- Couples a servo motor's shaft to a short pinion shaft in line with it. Both must come out again with hand tools.
- Datum: the motor's mounting face; distances run forward.
- Motor shaft: 24 k6, ending at 50 mm with a 1 mm chamfer. Its key is 8 wide, from 5 to 45 mm, with its top 15 mm from the axis.
- Pinion shaft: 21.97 mm across, starting at 50 mm. Its key is also 8 wide, from 52.5 to 77.5 mm, with its top 14 mm from the axis.
- The pinion's rear face is at 88.5 mm.
- Load: 11 N m either way, and 490 N across the axis at 92.5 mm.
- Neither shaft may creep out.
- Dry, dusty air; 3,000 a year.

Pinion run-out depends on how well the two bores line up, so both are turned in one chucking from C45 bar. The rear one is 24.03 mm and the front one 22 mm. Between them is a short cone that meets the chamfer on the motor shaft's nose and stops the sleeve there.

Both keys are 8 mm wide, so one broached keyway runs the whole length, 15.3 mm from the axis. At peak the motor's key carries 11 / 0.012 = 917 N over about 29 by 3 mm, which is 11 MPa.

Set screws press on the keys and not on the shafts, so they raise no burrs that would jam the bores. There is an M5 hole at 28 mm and an M8 hole at 58 mm. The 49 mm outside diameter leaves 9.2 mm above the keyway for their threads. The screws are M5 x 8 and M8 x 10: on their keys they reach 23 and 24 mm from the axis, so they end 1.5 and 0.5 mm below the sleeve's surface. M5 x 14 and M8 x 12 would stand 4.5 and 1.5 mm out of the turning sleeve and could catch a hand or clothing.

The sleeve is 70 mm long, from 12 to 82 mm. It overlaps the motor shaft by 38 mm and the pinion shaft by 32 mm.

The model, in CadQuery:

```python
"""Output sleeve.

z = 0 is the motor's mounting face and forward is -z, so the stations are negative. The keyway is on the side of +x.
"""

import cadquery as cq

LEAD_IN = 0.5
SHAFT_D = 24
SHAFT_L = 50
OUTPUT_KEY = (8, 7, 40, 4)
SLIP = 0.03
SLEEVE_D, SLEEVE_AT, SLEEVE_L = 49, -12, 70
SLEEVE_END = SLEEVE_AT - SLEEVE_L
SLEEVE_KEYWAY_TO = SHAFT_D / 2 + 3.3  # DIN 6885
SET_SCREWS = [(5, 8, -28), (8, 10, -58)]  # thread, length, station; on their keys they end below the sleeve's surface
SHANK_D = 22

SLEEVE_BORE = [(SHAFT_D / 2 + LEAD_IN, SLEEVE_AT), ((SHAFT_D + SLIP) / 2, SLEEVE_AT - LEAD_IN), ((SHAFT_D + SLIP) / 2, -SHAFT_L + 1), (SHANK_D / 2, -SHAFT_L),
               (SHANK_D / 2, SLEEVE_END + 0.3), (SHANK_D / 2 + 0.3, SLEEVE_END)]

r = SLEEVE_D / 2
sleeve = (
    cq.Workplane("XZ")
    .polyline([*SLEEVE_BORE, (r - LEAD_IN, SLEEVE_END), (r, SLEEVE_END + LEAD_IN), (r, SLEEVE_AT - LEAD_IN), (r - LEAD_IN, SLEEVE_AT)])
    .close()
    .revolve(360, (0, 0), (0, 1))
)

keyway = cq.Workplane("XY", origin=(0, 0, SLEEVE_END)).box(
    SLEEVE_KEYWAY_TO, OUTPUT_KEY[0] + SLIP, SLEEVE_L, centered=(False, True, False)
)
sleeve = sleeve.cut(keyway)

for thread, _, station in SET_SCREWS:
    screw_hole = cq.Workplane("YZ", origin=(r, 0, station)).circle(thread / 2).extrude(-(r - SHANK_D / 2))
    sleeve = sleeve.cut(screw_hole)

result = sleeve
```
